- Function: close the open side of a hub motor's outer rotor and carry one of its two bearings.
- Datum: the rim face of the rotor cup; plus points away from the motor.
- The cup's rim is 156 mm across, with a 144 mm bore and four M3 threads on a 150 mm circle.
- The bearing is a 6805 (25 x 37 x 7 mm) and lies from -4 to +3 mm. Its outer ring turns. A fixed spacer of 28.5 mm passes through.
- A ring magnet for the encoder, 54 x 44 x 2 mm, sits with its back at -1.5 mm.
- The fixed windings reach -1.5 mm, between 42 and 58 mm from the axis.
- A wheel cover lies at +6 mm and turns at another speed.
- Speed: 3,000 rpm. Closed, greased housing.
- 600 a year.

Only 7.5 mm lie between the windings and the wheel cover, and the lid needs air on both sides. A ring recess faces the windings, from 28 to 69 mm radius, with a floor 2.5 mm thick. It leaves 3 mm to the windings. The back is flat at +4 mm, and the M3 heads stand on a lower rim, so nothing comes nearer than 1.8 mm to the cover.

Concentricity matters most at 3,000 rpm. The 144 mm spigot and the bearing's seat are turned in one holding from 6061 bar. The seat is 0.02 mm tight on the diameter, to grip the turning outer ring, and a 1 mm lip behind it stops the bearing. The seat's wall stands up as a boss of 44 mm, which also centres the encoder magnet on a narrow land. The recess is milled, and four 3.4 mm holes take the screws.

The part in CadQuery (millimetres):

```python
"""Rotor lid. Drawn where it sits in the hub: the cup's rim face lies at z = -45, and the brief's plus points along -z."""

import cadquery as cq

CLEAR = {3: 3.4, 4: 4.5, 5: 5.5, 6: 6.6, 8: 9}
MAGNET_D = 144
ROTOR_D = 156
ROTOR_BEARINGS, ROTOR_FACE, LID_PCD = (-48, -21.5), -45, (MAGNET_D + ROTOR_D) / 2
LID_BACK = -49
N7 = 0.01  # off the radius of a seat that grips a turning outer ring
LID_ROOM = (28, MAGNET_D / 2 - 3, -46.5)
LID_INSIDE = [(16.5, LID_BACK), (16.5, ROTOR_BEARINGS[0]), (18.5 - N7, ROTOR_BEARINGS[0]), (18.5 - N7, -41.5), (19, -41)]
LID_OUTSIDE = [(22, -41), (22, -43.5), (MAGNET_D / 2 - 0.5, -43.5), (MAGNET_D / 2, -44), (MAGNET_D / 2, ROTOR_FACE), (ROTOR_D / 2, ROTOR_FACE), (ROTOR_D / 2, -47.5),
               (MAGNET_D / 2 - 0.5, -47.5), (MAGNET_D / 2 - 0.5, LID_BACK)]


def turned(points):
    return cq.Workplane("XZ").polyline(points).close().revolve(360, (0, 0), (0, 1))


(inner, outer, floor), face = LID_ROOM, LID_OUTSIDE[1][1]
lid = turned(LID_INSIDE + LID_OUTSIDE).cut(turned([(inner, face), (outer, face), (outer, floor), (inner, floor)]))
bolts = (
    cq.Workplane("XY", origin=(0, 0, ROTOR_FACE))
    .polarArray(LID_PCD / 2, 0, 360, 4)
    .circle(CLEAR[3] / 2)
    .extrude(-5)
)

result = lid.cut(bolts)
```
